Job: carry a wrist reducer's output into the next link; 36 N m peak torque, about 67 N m bending in an emergency stop. Need: 1,800 a year.

Datum: the link's end face, plus toward the reducer. The link has a Ø56 H6 bore 16 mm deep, then Ø51. Two 3 mm dowels on Ø63 (22.5°, 202.5°) stand 3 mm proud. Eight M3 screws cross the bore's wall at −4.1 mm, leaning 15° toward plus, at −2.1°, 42.9°, 92.1°, 137.1° and opposite, reaching 8.5 mm past it. An M3 index screw at 0°, −14.2 mm, reaches radius 25.2.

The reducer's Ø54 output ring, 7 mm thick, starts at +2. On Ø44, eight M3 × 20 screws (from 22.5°) pass it into steel, and a 3 mm dowel (11.25°) clocks it. Its Ø16 input sleeve ends at −1 and needs a 16 × 22 × 3 grease seal. Round the sleeve, four M2 screw heads turn with it, down to +3 and within Ø24.2. Screw heads turn past at +6, outside Ø58, within a Ø70 bore.

A cable tube's hub mounts at −8: Ø16 pilot, O-ring 16 × 1.5, four M3 on Ø29.

Everything here centres on one axis, so the flange is turned. In 7075-T6 the link screws' threads, 5 mm engaged, see about 70 MPa in shear at 2.8 kN.

A Ø56 pilot centres it, and a Ø68.6 shoulder, 3.5 mm thick, seats on the link's face and stays 2.5 mm under the passing screw heads. The slanted threads start 3.5 mm deep, so the screws stretch over about 7 mm and lose less preload as the faces bed in.

The web is 10 mm thick. Eight output screws, sunk 4 mm, stand between the slanted ones and keep 20 − 6 − 7 = 7 mm of thread in the steel. A 1.5 mm deep recess centres the reducer's ring, and a 3 mm dowel hole clocks it. The seal's pocket and the Ø16 bore for the tube's hub lie in the middle, with a rebate for the O-ring.

A thin skirt leads the pilot in. One 3.4 mm slot in it passes the index screw, so the flange enters one way only.

The model, in CadQuery:

```python
"""Small output flange. z runs toward the reducer; the link's end face lies at z = -45, and the origin of its socket's frame, 10 behind that face, at z = -55."""

import math
import cadquery as cq

SNUG = 0.006  # the pilots of the couplings and of the cable tubes
SLIP = 0.015  # other pilots and spigots
DRIVE_FIT = 0.01  # cross pins and dowels
LEAD = 0.5  # lead-in chamfer
EDGE = 0.3  # broken edge
RUNNING_GAP = 1  # between a module and the link that it turns

end = 44
# the socket in a neck, whose bore centres the next module's output flange and whose face carries the flange's shoulder
ring, ring_r, socket_r, socket_floor, throat_r, shoulder, shoulder_r = 10, 35, 28, -6, 25.5, 3.5, 34.3
# its slanting screws, its two dowels, and the index screw
joint_screw, joint_screws, joint_slant, joint_z, joint_sink, joint_relief = (3, 12), 8, 15, 4, 4.3, 3.5
joint_dowel, joint_dowel_r, index_screw = (3, 8), 31.5, (3, 12)
# hat-type strain wave reducer with crossed roller bearing
gear_face, spline_r, cam = -43, 27, (-40, -34)
out_circle_r, out_screw, out_seat, out_web = 22, (3, 20), -49, -53
cam_circle_r, cam_screw, out_seal = 10.2, (2, 10), (16, 22, 3)
# cable tube
tube_r, tube_circle_r = 6.5, 14.5

FLOOR_GAP = 0.5  # a flange seats on its shoulder, and stays clear of the socket's floor
SKIRT_PLAY, PILOT_FROM = 0.2, 2  # a flange's skirt leads its pilot in
DOWEL_PLAY = 0.05  # on the diameter, of a coupling's dowels
INDEX_Z = -4.2  # the index screw, behind a neck's shoulder
DOWEL = (3, 8)
DOWEL_GRIP = 4
TUBE_HUB = 1.5
TUBE_SLEEVE_WALL = 1.5
TUBE_SCREWS = 4
O_REBATE = (2.1, 1.15)
SHORT_SCREW = (3, 6)  # for tube hubs and lead ties
PITCH = {2: 0.4, 3: 0.5, 4: 0.7, 6: 1}
CLEAR = {2: 2.4, 3: 3.4, 4: 4.5}
COUNTERBORE = {2: 4.3, 3: 6, 4: 7.5}
WASHER = {3: (6, 0.5), 4: (8, 0.5)}  # ISO 7092: outside, thickness


def evenly(count, first=0):
    return [first + k * 360 / count for k in range(count)]


def turned(points):
    """A round piece from (r, z) corners."""
    return cq.Workplane("XZ").polyline(points).close().revolve(360, (0, 0, 0), (0, 1, 0))


def point_of(d):
    """The length of a drill's point."""
    return 0.3 * d


def thread_depth(d, grip):
    """A blind thread runs two pitches past the screw's tip."""
    return round(grip + 2 * PITCH[d], 1)


def tapped(d, depth):
    core, floor = d - PITCH[d], depth + 3 * PITCH[d]
    return turned([(0, 1), (d / 2, 1), (d / 2, -depth), (core / 2, -depth), (core / 2, -floor), (0, -floor - point_of(core))])


def before_reaming(d):
    """The stock drill that leaves about 0.1 a side."""
    return round(20 * (d - 0.2)) / 20


def reamed(d, depth):
    core, floor = before_reaming(d), depth + 0.5
    return turned([(0, 1), (d / 2, 1), (d / 2, -depth), (core / 2, -depth), (core / 2, -floor), (0, -floor - point_of(core))])


def drilled(d, depth):
    return turned([(0, 1), (d / 2, 1), (d / 2, -depth), (0, -depth - point_of(d))])


def cut_around(body, cutter, angles):
    """Cut the same tool at several angles about z."""
    for angle in angles:
        body = body.cut(cutter.rotate((0, 0, 0), (0, 0, 1), angle))
    return body


# from a socket's shoulder to the middle of the module that it takes
standoff = ring + RUNNING_GAP + end
plug_end = socket_floor + FLOOR_GAP
flange_end = plug_end - standoff
flange_face = ring - standoff
flange_top = flange_face + shoulder

# Its shoulder takes the circular spline. It closes the grease room at the front: flange sealant on the spline, and a lip seal on the wave generator's sleeve.
inside = throat_r + 0.3
skirt, pilot = socket_r - SKIRT_PLAY, socket_r - SNUG
spline = spline_r + SLIP
recess = cam_circle_r + cam_screw[0] + 1.5
flange_floor = cam[0] - cam_screw[0] - 1.5  # clears the wave generator's screws
seal = out_seal[1] / 2
seal_floor = flange_floor - LEAD - out_seal[2]
seat = tube_r + TUBE_SLEEVE_WALL
rebate, depth = seat + O_REBATE[0], out_web + O_REBATE[1]

body = turned([
    (inside, flange_end),
    (skirt - LEAD, flange_end), (skirt, flange_end + LEAD),
    (skirt, PILOT_FROM - 1 - standoff), (pilot, PILOT_FROM - standoff),
    (pilot, flange_face),
    (shoulder_r - EDGE, flange_face), (shoulder_r, flange_face + EDGE),
    (shoulder_r, flange_top - EDGE), (shoulder_r - EDGE, flange_top),
    (spline + LEAD, flange_top), (spline, flange_top - LEAD),
    (spline, gear_face),
    (recess + EDGE, gear_face), (recess, gear_face - EDGE),
    (recess, flange_floor),
    (seal + LEAD, flange_floor), (seal, flange_floor - LEAD),
    (seal, seal_floor),
    (seat + EDGE, seal_floor), (seat, seal_floor - EDGE),
    (seat, depth + EDGE), (seat + EDGE, depth),
    (rebate, depth), (rebate, out_web),
    (inside, out_web),
])

# screws and dowel of the circular spline
d = out_screw[0]
web_plane = cq.Workplane(cq.Plane(origin=(0, 0, out_web), xDir=(1, 0, 0), normal=(0, 0, -1)))
body = (
    body.copyWorkplane(web_plane)
    .polarArray(out_circle_r, 180 / joint_screws, 360, joint_screws)
    .cboreHole(CLEAR[d], COUNTERBORE[d], out_seat - out_web)
)
# the reamed hole that an ISO 2338 m6 dowel is pressed into
dowel_hole = reamed(DOWEL[0] - 2 * DRIVE_FIT, DOWEL_GRIP).translate((out_circle_r, 0, gear_face))
body = cut_around(body, dowel_hole, [90 / joint_screws])

# the coupling's dowels
body = (
    body.copyWorkplane(cq.Workplane("XY", origin=(0, 0, flange_top)))
    .polarArray(joint_dowel_r, 22.5, 360, 2)
    .hole(joint_dowel[0] + DOWEL_PLAY)
)

# threads for the cable tube's hub
tube_thread = (
    tapped(SHORT_SCREW[0], thread_depth(SHORT_SCREW[0], SHORT_SCREW[1] - TUBE_HUB))
    .rotate((0, 0, 0), (1, 0, 0), 180)
    .translate((tube_circle_r, 0, out_web))
)
body = cut_around(body, tube_thread, evenly(TUBE_SCREWS, 180 / joint_screws))

# threads that begin deep, so that the joint screws stretch over a long grip
d, length = joint_screw
slant = math.radians(joint_slant)
ring_wall = (ring_r - socket_r) / math.cos(slant)  # from the ring's outside to its bore, along a joint screw
joint_grip = length - WASHER[d][1] + joint_sink - ring_wall  # how far a joint screw enters the flange
joint_hole = (
    tapped(d, thread_depth(d, joint_grip))
    .union(drilled(CLEAR[d], joint_relief))
    .rotate((0, 0, 0), (0, 1, 0), 90 + joint_slant)
    .translate((socket_r, 0, joint_z + ring_wall * math.sin(slant) - standoff))
)
# joint screws that stand at right angles to each other, and so share a setting of the angle plate
spread = math.degrees(math.asin(math.tan(slant) ** 2)) / 2
for angle in evenly(joint_screws):
    if angle % 180 < 90:
        body = cut_around(body, joint_hole, [angle - spread, angle + 90 + spread])

# a slot for the index screw
slot_depth = INDEX_Z - plug_end + 2
index_slot = (
    cq.Workplane("XY", origin=(socket_r, 0, flange_end))
    .box(2 * (socket_r - throat_r + 1), CLEAR[index_screw[0]], 2 * slot_depth)
)
result = body.cut(index_slot)
```
